Upright panel that holds a valve manifold and a circuit board, both behind it.

- Datum: the left of two M4 threads, 100 mm apart, in the base plate's top. x right, y back, z up.
- Manifold: 72 x 24 mm, front face at y 16, centred at x 69, z 46; two M3 screws 62 mm apart come from behind.
- Board: 110 x 80 mm, front face at y 22, centred at x 51, z 171; four M3 fixings on 100 x 70 mm. Its sockets line the upper, lower and right edges and face forward, and plugs must go in from the front.
- Four 6 mm hoses pass from front to back at z 101, between x 63 and x 97, with the valves' leads beside them.
- A neighbouring panel ends at x -16; cables cross above z 233.
- Load under 5 N; damp air.
- 200 a year.

Everything here is light and hangs on one plane, so an L of 2 mm galvanised sheet with a single bend will do. Its foot points forward, clear of manifold and board.

The board's sockets sit along its edges, so a plain rectangular window would cut away its fixings. I lay two rectangles across each other, 106 x 56 and 88 x 80 mm. Their union opens every socket and leaves the four corners for pressed-in standoffs.

A second window, 106 x 25 mm, passes hoses and leads, with corners of 8 mm radius. A bridge of 20 mm remains between the two windows.

The manifold gets two pressed-in nuts, so its screws can be driven from behind with no hand in front. The panel is 124 mm wide, which leaves strips of 10 and 8 mm beside the windows. That is enough for a load below 5 N.

CAD program (CadQuery, mm):

```python
"""Valve panel. Manifold and pump board are screwed on from behind; the board's plugs look through the upper window.

The brief's datum, the left M4 thread in the base plate's top, lies at (436, 566, 54) here; the axes point the same way.
"""

import cadquery as cq


def grid(us, vs):
    return [(u, v) for u in us for v in vs]


def pair(middle, apart):
    return middle - apart / 2, middle + apart / 2


def around(centres, pattern):
    return [(a + u, b + v) for a, b in centres for u, v in pattern]


CLEAR = {2.5: 2.9, 3: 3.4, 4: 4.5, 5: 5.5, 6: 6.6}
CLINCH = {3: 4.2, 4: 5.4}  # holes for clinch nuts and standoffs
foot_h, base_t = 46, 8
base_z = foot_h + base_t
panel_t = 2
valve_x = (424, 548)
pump_y = 580
pump_top = 285
valve_feet = grid((436, 536), [566])
manifold_at, manifold_holes = (505, 100), grid(pair(0, 62), [0])
pump_board_at, pump_board_size = (487, 225), (110, 80)
pump_board_holes = grid(pair(0, pump_board_size[0] - 10), pair(0, pump_board_size[1] - 10))


def XZ(y):
    """Extrudes toward the front."""
    return cq.Workplane("XZ", origin=(0, y, 0))


def window(us, vs, r):
    return (
        XZ(pump_y + panel_t)
        .moveTo(sum(us) / 2, sum(vs) / 2)
        .rect(us[1] - us[0], vs[1] - vs[0])
        .extrude(panel_t)
        .edges("|Y")
        .fillet(r)
    )


x, z = pump_board_at
front, back = pump_y - 22, pump_y + panel_t
bend = 2 * panel_t  # outside radius

panel = (
    cq.Workplane("YZ", origin=(valve_x[0], 0, 0))
    .moveTo(front, base_z)
    .lineTo(back - bend, base_z)
    .tangentArcPoint((back, base_z + bend), relative=False)
    .lineTo(back, pump_top)
    .lineTo(pump_y, pump_top)
    .lineTo(pump_y, base_z + bend)
    .tangentArcPoint((back - bend, base_z + panel_t), relative=False)
    .lineTo(front, base_z + panel_t)
    .close()
    .extrude(valve_x[1] - valve_x[0])
)

panel = (
    panel.cut(window(pair(x, 106), pair(z, 56), 4))
    .cut(window(pair(x, 88), pair(z, 80), 4))
    .cut(window(pair(x, 106), (140, 165), 8))  # hoses and leads pass here
)

foot_holes = (
    cq.Workplane("XY", origin=(0, 0, base_z))
    .pushPoints(valve_feet)
    .circle(CLEAR[4] / 2)
    .extrude(panel_t)
)
clinch_holes = (
    XZ(pump_y + panel_t)
    .pushPoints(around([manifold_at], manifold_holes) + around([pump_board_at], pump_board_holes))
    .circle(CLINCH[3] / 2)
    .extrude(panel_t)
)

result = panel.cut(foot_holes).cut(clinch_holes)
```
